- Draws in and cools the arc in one breaker pole, at 240 V and up to 10 kA, and lets the gas through to a duct behind it.
- Datum: the chamber floor and the axis of two locating pegs, 9.6 mm above it. The pegs are 2.2 mm across and stand 1 mm out of side walls 9.7 mm apart.
- At the back a lintel lies 12.9 mm above the floor. The duct lies 7.5 to 10.1 mm behind the pegs.
- The fixed contact faces the floor from 15.6 mm above it, centred 2.6 mm in front of the pegs.
- The moving contact swings from there down to about 5 mm above the floor, where it rests 4 to 8 mm in front of the pegs. Its arm is 4.9 mm wide at the end, and 9.3 mm wide from 6 mm in front of the pegs.
- It must not bridge the open contacts.
- 1.2 million a year.

Steel attracts an arc and takes up its heat, so the chute is a U of 0.8 mm mild steel that opens toward the contacts. It is 9.3 mm wide, which leaves 7.7 mm between the cheeks for the 4.9 mm arm end, and 12.7 mm high, to fit under the lintel.

The cheeks reach 4.75 mm in front of the pegs, short of the arm's wide part. That full depth is kept only near the fixed contact. Toward the floor they are cut back on a slope, so that air remains between the steel and the open moving contact.

Three slots in the back, 3.3 × 2.1 mm at 3.7 mm pitch, pass the gas into the duct. A 2.4 mm hole in each cheek drops over its peg, so nothing has to be fastened. A progressive die makes it from strip, and zinc plating protects it.

The model, in OpenSCAD:

```openscad
// Arc chute. X runs from the pegs' axis to the front, Z across from the middle between the walls,
// and Y up from the chute's lower edge, which hangs 0.1 above the chamber floor.

$fn = 96;

PITCH = 12.7;
WALL = 1.5;
SIDE = PITCH / 2;
ROOM = SIDE - WALL;
INNER = ROOM - 0.2;  // half width of the chute, 0.2 clear of each side wall
CHUTE = [9.5, 12.7, 0.8];
CHUTE_PEG = [0, 9.5];
PEG_HOLE = 2.4;

eps = 0.01;

// A rectangle from x = 0, centred on y, with round corners
module rounded(length, width, radius) {
    offset(r = radius) offset(delta = -radius)
        translate([0, -width / 2]) square([length, width]);
}

// Open toward +x, its outside on x = 0
module u_section(half, height, thickness, radius) {
    outer = radius + thickness;
    intersection() {
        translate([0, -half - 1]) square([height, 2 * half + 2]);
        difference() {
            rounded(height + 2 * outer, 2 * half, outer);
            translate([thickness, 0])
                rounded(height + 2 * outer, 2 * (half - thickness), radius);
        }
    }
}

// The open side of the cheeks, with a round corner of radius r at [x, y]
module cheek_cut(x, y, r) {
    end = [depth / 2 + 1, 10.6];
    slope = atan2(end[1] - y, end[0] - x);
    hull() {
        polygon([[x, -1], [end[0], -1], end]);
        translate([x + r, y + r * tan(slope) - r / cos(slope)]) circle(r);
    }
}

module slot(length, width, h) {
    hull()
        for (z = [-1, 1] * (length - width) / 2)
            translate([0, 0, z]) rotate([0, 90, 0]) cylinder(d = width, h = h);
}

// A steel U round the arc, with three slots toward the duct. Its cheeks are cut back to leave about 8 of air across the open pole
depth = CHUTE[0];
height = CHUTE[1];
t = CHUTE[2];

difference() {
    translate([-depth / 2, 0, 0]) rotate([-90, 0, 0])
        linear_extrude(height) u_section(INNER, depth, t, 0.5);
    translate([0, 0, -SIDE]) linear_extrude(2 * SIDE) cheek_cut(-1.4, 5, 1);
    translate([CHUTE_PEG[0], CHUTE_PEG[1], -SIDE]) cylinder(d = PEG_HOLE, h = 2 * SIDE);
    for (i = [-1 : 1])
        translate([-depth / 2 - eps, height / 2 + i * 3.7, 0])
            slot(3.3, 2.1, t + 2 * eps);
}
```
